- Sleeve that centres a frameless motor's rotor on its shaft and passes the torque.
- Datum: the sleeve's rear end, forward positive.
- Shaft: 22.96 across, with a 25 mm shoulder at 25 and a circlip directly behind the datum. A key 4 wide and 16 long, centred at 12.5, stands 1.5 proud.
- Rotor yoke: bore 34, from 1 to 22, slid on from the rear and bonded. Its magnets run 0.4 mm from the stator.
- The fixed winding surrounds the front end, 49.6 mm across inside.
- 3 N m peak, reversing, without lash; up to 4,050 rpm.
- Low mass is wanted, as the whole joint is weighed.
- 500 a year.

With 0.4 mm between magnets and stator, bore and rotor seat must be concentric, so both are turned in one chucking. The keyway is then broached right through, 1.8 deep, which clears the top of the key by 0.3.

In 7075 the sleeve weighs about 36 g; steel would make it 100 g. The seat is 33.96 mm, a slip fit with room for adhesive. A 38 mm flange, 3 thick, stops the yoke at its front face and stays 5.8 clear of the winding.

At peak torque the yoke's bond carries 176 N over some 2,200 mm², under 0.1 MPa. Retaining compound in the bore and keyway takes out the lash, with the key as a backup. The length of 25 fills the space between shoulder and circlip.

The part in FreeCAD (millimetres):

```python
"""Rotor carrier."""

import math
import FreeCAD as App
import Part
from FreeCAD import Vector

SEAM, EDGE, LEAD = 0.2, 0.3, 0.5
PLAY = 0.04  # slip fits and bonded seats; at 34 mm, H7/g6 gives 0.009 to 0.050
YOKE_BORE = 34
CARRIER_BORE = 23
CARRIER_L, CARRIER_FLANGE_D, CARRIER_FLANGE_T = 25, 38, 3
KEY_W = 4
KEYWAY = 1.8


def chamfered(corners):
    """The points (diameter, z) of a closed turned section whose corners are (diameter, z) or (diameter, z, chamfer)."""
    points = []
    for k, (d, z, *chamfer) in enumerate(corners):
        if not chamfer:
            points.append((d, z))
            continue
        for d_to, z_to, *_ in (corners[k - 1], corners[(k + 1) % len(corners)]):
            share = chamfer[0] / math.hypot((d_to - d) / 2, z_to - z)
            points.append((d + (d_to - d) * share, z + (z_to - z) * share))
    return points


def half_section(corners):
    points = [Vector(d / 2, 0, z) for d, z in chamfered(corners)]
    return Part.Face(Part.makePolygon(points + points[:1]))


CARRIER_OUTSIDE = [(YOKE_BORE - PLAY, 0, LEAD), (YOKE_BORE - PLAY, CARRIER_L - CARRIER_FLANGE_T),
                   (CARRIER_FLANGE_D, CARRIER_L - CARRIER_FLANGE_T, SEAM), (CARRIER_FLANGE_D, CARRIER_L, EDGE)]
CARRIER_INSIDE = [(CARRIER_BORE, CARRIER_L, EDGE), (CARRIER_BORE, 0, EDGE)]

carrier = half_section(CARRIER_OUTSIDE + CARRIER_INSIDE).revolve(Vector(0, 0, 0), Vector(0, 0, 1), 360)
keyway = Part.makeBox(CARRIER_BORE / 2 + KEYWAY, KEY_W + PLAY, CARRIER_L, Vector(0, -(KEY_W + PLAY) / 2, 0))
carrier = carrier.cut(keyway)

result = carrier
Part.show(result)
```
